Background: a rotary switch on the deck of a pool cleaning robot needs a fixed part round it that holds it down and limits its turn.

All heights are from the floor of the deck's recess, radii from the switch's axis.
- The recess is 7.7 mm deep, with a radius of 41.5 mm and three lobes of radius 9 on an 88 mm circle, 120° apart.
- Under each lobe's centre, below the 2.8 mm deck, is a boss for a 3.9 mm screw. These three screws also hang the 1.8 kg pump unit from the deck.
- The switch's grip has a radius of 28.5. Its flange has a radius of 31.5 and its top is at 4.2 mm. A soft foam ring under the flange, 2.5 mm thick in a gap of 1.8 mm, pushes it up.
- A lug on the flange, 7 mm wide, reaches radius 36, between 1.8 and 4.2 mm high. It must stop after exactly 180°.
- Nothing may stand above the deck. Sun and pool water; 30,000 a year.

Holding a flange down all round while leaving the grip free calls for a flat ring with a step under it. The hole, 58 mm across, clears the grip by 0.5 mm and overlaps the flange by 2.5 mm. The underside is drawn 0.1 mm above the flange; the foam closes this gap, so the switch turns without rocking.

Two small ribs under the ring are the stops. Both faces lie on the same side of the centreline, 3.5 mm off it, which is half the lug's width, and so the lug travels 180°.

The outline follows the recess with a gap of about 2 mm, and the top lies 1.4 mm below the deck. Each lobe is solid, with the screw's seat 2.3 mm above the floor. A 13 mm screw then enters its boss by 7.9 mm, and its head is sunk out of the way. The pump unit's 18 N is only 6 N a screw.

It is moulded in ASA, like most things in the sun here need to be, and draws off its core without slides.

CAD program (build123d, mm):

```python
"""Collar, drawn in its place on the robot: Z is up from the pool's floor, the recess's floor is at Z 250.3 and the switch's axis at X 0, Y 17."""

from functools import cache
from math import acos, cos, radians, sin, tan
from build123d import *

big_clear = 4.3
switch_y = 17
ring_r = 28.5
recess_z, recess_r, lobe_r, lobe_circle = 250.3, 41.5, 9, 44
collar_top, collar_seat = 256.6, 252.6
stop_lug = 7
collar_screws = [(lobe_circle * cos(radians(a)), switch_y + lobe_circle * sin(radians(a))) for a in (30, 150, 270)]
SIDES = (-1, 1)
CUT = Mode.SUBTRACT


def sketch(plane, *corners):
    """A closed outline on a plane; a third number rounds that corner."""
    points, edges, marks = [plane.from_local_coords((c[0], c[1])) for c in corners], [], []
    for k, corner in enumerate(corners):
        p = points[k]
        if len(corner) < 3:
            marks.append((p, None, p))
            continue
        u, v = (points[k - 1] - p).normalized(), (points[(k + 1) % len(points)] - p).normalized()
        half = acos(u.dot(v)) / 2
        marks.append((p + u * (corner[2] / tan(half)), p + (u + v).normalized() * (corner[2] / sin(half) - corner[2]), p + v * (corner[2] / tan(half))))
    for (a, middle, b), following in zip(marks, marks[1:] + marks[:1]):
        edges += [Edge.make_three_point_arc(a, middle, b)] if middle is not None else []
        edges.append(Edge.make_line(b, following[0]))
    face = Face(Wire(edges))
    return face if face.normal_at().dot(plane.z_dir) > 0 else Face(Wire([edge.reversed() for edge in reversed(edges)]))


def turned(plane, *corners, start=0, arc=360):
    """A section of (radius, height) corners, revolved about the plane's normal."""
    return plane * Solid.revolve(sketch(Plane.XZ, *corners), arc, Axis.Z).rotate(Axis.Z, start)


def pin(plane, u, v, start, end, d, d_end=None):
    """A boss or core pin along the plane's normal, d across at start and d_end at its end."""
    return turned(plane.shift_origin(plane.from_local_coords((u, v))), (0, start), (d / 2, start), ((d_end or d) / 2, end), (0, end))


def rib(plane, u0, u1, v0, v1, start, end, lean=0.0):
    """A block along the plane's normal that is smaller by lean on each side at its end."""
    (u0, u1), (v0, v1) = sorted((u0, u1)), sorted((v0, v1))
    ends = [Wire.make_polygon([(u0 + s, v0 + s, h), (u1 - s, v0 + s, h), (u1 - s, v1 - s, h), (u0 + s, v1 - s, h)]) for h, s in ((start, 0), (end, lean))]
    return plane * Solid.make_loft(ends, ruled=True)


XY = Plane.XY
SWITCH = Plane((0, switch_y, 0))


def lobed(r, r_lobe, start, end, by, *edge_r):
    """The collar's three-lobed outline, grown by so much at its end; edge_r rounds it at its start."""
    rounds = [turned(Plane((x, y, 0)), (0, start), (size, start, *edge_r), (size + by, end), (0, end))
              for x, y, size in ((0, switch_y, r), *((*place, r_lobe) for place in collar_screws))]
    return rounds[0].fuse(*rounds[1:])


@cache
def make_collar():
    with BuildPart() as collar:
        add(lobed(recess_r - 1.9, lobe_r - 1.7, recess_z, collar_top, -0.1))
        add([pin(SWITCH, 0, 0, recess_z - 1, collar_top - 2, 2 * recess_r - 8, 2 * recess_r - 8.2),
             pin(SWITCH, 0, 0, recess_z, collar_top + 1, 2 * ring_r + 1)], mode=CUT)
        add([rib(XY, s * (ring_r + 4), s * (recess_r - 3), switch_y - stop_lug / 2 - 3, switch_y - stop_lug / 2, collar_top - 1.9, recess_z + 1.4)
             for s in SIDES])  # stops for the switch's lug
        add([turned(Plane((x, y, 0)), (0, recess_z - 1), (big_clear / 2, recess_z - 1), (big_clear / 2, collar_seat), (4.1, collar_seat), (4.2, collar_top + 1),
                    (0, collar_top + 1)) for x, y in collar_screws], mode=CUT)
    return collar.part


result = make_collar()
```
